Two M8 inductive switches tell a robot's lift that it has reached the top or the bottom, by seeing the flank of a swinging lever; this part holds both. Their axes lie 39.4 mm either side of the lever's shaft and 23.2 mm above an aluminium plate, square to the flank, and each needs a few millimetres of setting along the plate. The plate has two M4 threads, 24 mm apart and 30 mm from the flank; it is solid from 6 to 47 mm from the flank, and the shaft passes 50 mm above it. The switches are 40 mm long, each with two nuts 13 mm across flats. One per robot, 400 a year, indoors.

Both switches share one bracket, so their distance is cut by the laser, and only fine setting is left to the fitter. It is 3 mm S235, bent once to an L, tumbled and zinc plated.

The upright stands 12 mm from the lever's flank, which leaves room for a nut in front of it. It is 106 mm long to take switches 78.7 mm apart, and 35 mm high, well under the shaft. The foot is 27 mm deep and points away from the lever, so that it lies on solid plate and its two screws are easy to reach.

Each switch sits in a slot 8.5 mm high and 14.5 mm long, which lets it move 3 mm either way along the plate to set the end of travel. The distance to the flank is set with the two nuts, one on each side of the sheet.

The part in FreeCAD (millimetres):

```python
"""Switch bracket. Stands on the plate at z = 0, with the lever's shaft above y = 0; the upright's face toward the lever lies on x = 0, 12 mm from the flank."""

import math
import FreeCAD as App
import Part
from FreeCAD import Vector

ENDS = (-1, 1)  # front, rear
CLEAR = {3: 3.4, 4: 4.5, 5: 5.5, 6: 6.6, 8: 9.0, 10: 10.5}
CARRIER_Z = 203
CARRIER_T = 6
CARRIER_TOP = CARRIER_Z + CARRIER_T
STROKE = 62
CRANK_L = 62
LEVER_L = 70
SWING = math.degrees(math.asin(STROKE / 2 / CRANK_L))
SHAFT_Y = (-120, 240)
SHAFT_Z = 272
LEVER_BOSS = 21
LEVER_TIP = 12
LIMIT_AT = 56
LIMIT_X = -11
LIMIT_T = 3
LIMIT_FOOT = 27
LIMIT_W = 106
LIMIT_HOLE = 8.5
LIMIT_SET = 3
LIMIT_TURN = SWING + math.degrees(math.asin(LEVER_BOSS / LIMIT_AT) - math.asin((LEVER_BOSS - LEVER_TIP) / LEVER_L))  # the lever's edge arrives at the stroke's end
LIMIT_SCREWS = [(LIMIT_X + 18, SHAFT_Y[1] + e * 12) for e in ENDS]


def on_lever(shaft, radius, turn=SWING):
    """Where a point of the lever lies, as y and z."""
    return SHAFT_Y[shaft] + radius * math.sin(math.radians(turn)), SHAFT_Z - radius * math.cos(math.radians(turn))


LIMITS = [on_lever(1, LIMIT_AT, turn) for turn in (LIMIT_TURN, -LIMIT_TURN)]


def folded(thickness, foot, height, y, inside=1):
    """The section of a sheet with a right-angled bend between foot and upright; inside is its radius, in thicknesses."""
    inner = inside * thickness
    outer = inner + thickness

    def on_bend(radius):
        return Vector(outer - radius * math.sqrt(0.5), y, outer - radius * math.sqrt(0.5))

    return Part.Face(Part.Wire([
        Part.makeLine(Vector(foot, y, 0), Vector(outer, y, 0)),
        Part.Arc(Vector(outer, y, 0), on_bend(outer), Vector(0, y, outer)).toShape(),
        Part.makeLine(Vector(0, y, outer), Vector(0, y, height)),
        Part.makeLine(Vector(0, y, height), Vector(thickness, y, height)),
        Part.makeLine(Vector(thickness, y, height), Vector(thickness, y, outer)),
        Part.Arc(Vector(thickness, y, outer), on_bend(inner), Vector(outer, y, thickness)).toShape(),
        Part.makeLine(Vector(outer, y, thickness), Vector(foot, y, thickness)),
        Part.makeLine(Vector(foot, y, thickness), Vector(foot, y, 0)),
    ]))


def blind_holes(places, size, depth):
    return [Part.makeCylinder(size / 2, depth, Vector(x, y, z - depth)) for x, y, z in places]


def slot(y, z, travel, size, depth):
    """A slot along y, cut from x = 0; travel is to each side of its middle."""
    r = size / 2
    left, right = y - travel, y + travel
    return Part.Face(Part.Wire([
        Part.makeLine(Vector(0, left, z - r), Vector(0, right, z - r)),
        Part.Arc(Vector(0, right, z - r), Vector(0, right + r, z), Vector(0, right, z + r)).toShape(),
        Part.makeLine(Vector(0, right, z + r), Vector(0, left, z + r)),
        Part.Arc(Vector(0, left, z + r), Vector(0, left - r, z), Vector(0, left, z - r)).toShape(),
    ])).extrude(Vector(depth, 0, 0))


high = LIMITS[0][1] - CARRIER_TOP
bracket = folded(LIMIT_T, LIMIT_FOOT, high + 12, -LIMIT_W / 2).extrude(Vector(0, LIMIT_W, 0))
holes = blind_holes([(x - LIMIT_X, y - SHAFT_Y[1], LIMIT_T) for x, y in LIMIT_SCREWS], CLEAR[4], LIMIT_T)
slots = [slot(y - SHAFT_Y[1], high, LIMIT_SET, LIMIT_HOLE, LIMIT_T) for y, _ in LIMITS]
bracket = bracket.cut(holes + slots)

result = bracket
Part.show(result)
```
